A stepper motor is sunk into the back of a machine's beam, and its end stands out. This piece covers that end against hands and loose cables.

Measured from the motor's axis and from the beam's back face:

- The motor is 57 mm square and stands out by 24 mm.
- Its opening in the beam is 61 mm high.
- The beam's back is flat up to 48 mm above and below the axis. It has one M3 thread at 44.3 mm on each side, 4.6 mm deep.
- The motor's plug leaves sideways along the beam, 14 mm behind the back face, and must stay reachable.
- The motor runs warm and needs air.
- No load but an occasional knock by hand. Indoors.
- Quantity: 400 a year.

Only the top, bottom and rear of the motor need covering. The sides have to stay open for the plug and for air. That makes the piece a simple hat section, laser-cut from 1.21 mm DC01 steel, bent four times and powder coated. At 400 a year it needs no tool of its own.

It is 60 mm wide, just more than the motor. The hat is 66 mm high outside and 28 mm deep, which leaves 3.3 mm of air above and below the motor and 2.8 mm behind it. The inside height of 63.6 mm also clears the 61 mm opening.

Two flanges turn outward and end level with the beam's edges, 48 mm from the axis. One M3 screw through each is enough for a cover that carries nothing, and the motor's plug can be pulled with the hood in place.

The part in build123d (millimetres):

```python
"""X motor hood."""

from build123d import *

LEFT, RIGHT = -1, 1
HAND = {LEFT: "left", RIGHT: "right"}
THIN = 1.21
CLEAR = {3: 3.4, 4: 4.5, 5: 5.5, 6: 6.6}
X_HOOD_SCREW = 44.3
AXES = {"+X": (1, 0, 0), "-X": (-1, 0, 0), "+Y": (0, 1, 0), "-Y": (0, -1, 0), "+Z": (0, 0, 1), "-Z": (0, 0, -1)}
HANGING = (Align.CENTER, Align.CENTER, Align.MAX)
CUT = Mode.SUBTRACT


def on(side, level, points=((0, 0),)):
    """Places on the face that looks toward side; the points give the other two coordinates."""
    k = "XYZ".index(side[1])
    return [Plane((*p[:k], level, *p[k:]), x_dir=AXES["+X" if k else "+Y"], z_dir=AXES[side]).location for p in points]


def block(x, y, z, mode=Mode.ADD):
    with Locations((sum(x) / 2, sum(y) / 2, sum(z) / 2)):
        Box(abs(x[1] - x[0]), abs(y[1] - y[0]), abs(z[1] - z[0]), mode=mode)


def span(size, middle=0):
    return (middle - size / 2, middle + size / 2)


def bore(places, d, depth):
    """A hole with a flat floor, or right through; at a thread's major diameter it is tapped."""
    with Locations(places):
        Cylinder(d / 2, depth, align=HANGING, mode=CUT)


def fold(at, out, up, width, rise, t, radius=None):
    """A square bend with its flange. at: middle of the outside corner; the sheet runs out to it, and rises along up."""
    outer = (radius or t) + t
    with BuildSketch(Plane(at, x_dir=AXES[out], z_dir=Vector(AXES[out]).cross(Vector(AXES[up])))) as section:
        with Locations((-outer, outer)):
            Circle(outer)
            Circle(outer - t, mode=CUT)
            Rectangle(outer, outer, align=(Align.MIN, Align.MAX), mode=Mode.INTERSECT)
        with Locations((0, outer)):
            Rectangle(t, rise - outer, align=(Align.MAX, Align.MIN))
    extrude(section.sketch, width / 2, both=True)


def both(xs):
    return [s * x for s in HAND for x in xs]


depth, h, bend = 28, 33, 2 * THIN
with BuildPart() as p:
    block(span(60), (depth - THIN, depth), span(2 * (h - bend)))
    for s, side in ((-1, "-Z"), (1, "+Z")):
        fold((0, depth, s * h), side, "-Y", 60, depth - bend, THIN)
        fold((0, 0, s * (h - THIN)), "-Y", side, 60, 16.2, THIN)
    bore(on("+Y", THIN, [(0, v) for v in both([X_HOOD_SCREW])]), CLEAR[3], THIN)

result = p.part
```
